We need a small support that holds one corner of the electronics tray inside a delivery robot. Four go into each robot, so 1,200 a year.

Take the wall's face as x 0 and the tray's underside as z 0. The wall is upright 2 mm steel, part of a welded frame, and the support stays on it for good. The tray lies on top and is fixed by an M4 screw that comes down from above, 15 mm from the wall. Nobody can hold a nut from below once the frame is closed, so the thread must be in place beforehand.

The loaded tray weighs about 2 kg. Count on 5 g from sills, which makes 25 N for each corner. It is dry inside.

A 25 N load 15 mm out from a wall needs little metal, so this is the simplest angle: 2 mm DC01, laser-cut, 24 mm wide, with one bend. The same gauge as the wall makes the weld easy.

The upright leg is 22 mm tall, which gives the weld some height against the tray's leverage. The top leg reaches 24 mm from the wall, 9 mm past the screw. At the bend the load has a lever of 13 mm: 25 × 13 = 325 N mm on a section of 16 mm³, about 20 MPa.

The thread comes from a self-clinching M4 nut, pressed into a 5.4 mm hole from below before welding. Two millimetres of sheet would hold fewer than three turns of a tapped M4 thread, too few for a screw that fitters undo. The nut sits flush on top, so the tray lies flat.

The model, in CadQuery:

```python
"""Tray lug."""

import cadquery as cq

SHEET_T = 2
CLINCH = {3: (4.2, 6.3, 1.5), 4: (5.4, 7.9, 2), 5: (6.4, 8.7, 2)}  # hole, body, height
LUG_REACH = 15

BEND_IN = SHEET_T  # the inside radius is one thickness
BEND_OUT = BEND_IN + SHEET_T

lug = (
    cq.Workplane("XZ")
    .moveTo(0, -22)
    .lineTo(0, -BEND_OUT)
    .tangentArcPoint((BEND_OUT, 0), relative=False)
    .lineTo(LUG_REACH + 9, 0)
    .lineTo(LUG_REACH + 9, -SHEET_T)
    .lineTo(BEND_OUT, -SHEET_T)
    .tangentArcPoint((SHEET_T, -BEND_OUT), relative=False)
    .lineTo(SHEET_T, -22)
    .close()
    .extrude(12, both=True)
    .faces(">Z")
    .workplane(origin=(LUG_REACH, 0, 0))
    .hole(CLINCH[4][0])
)

result = lug
```
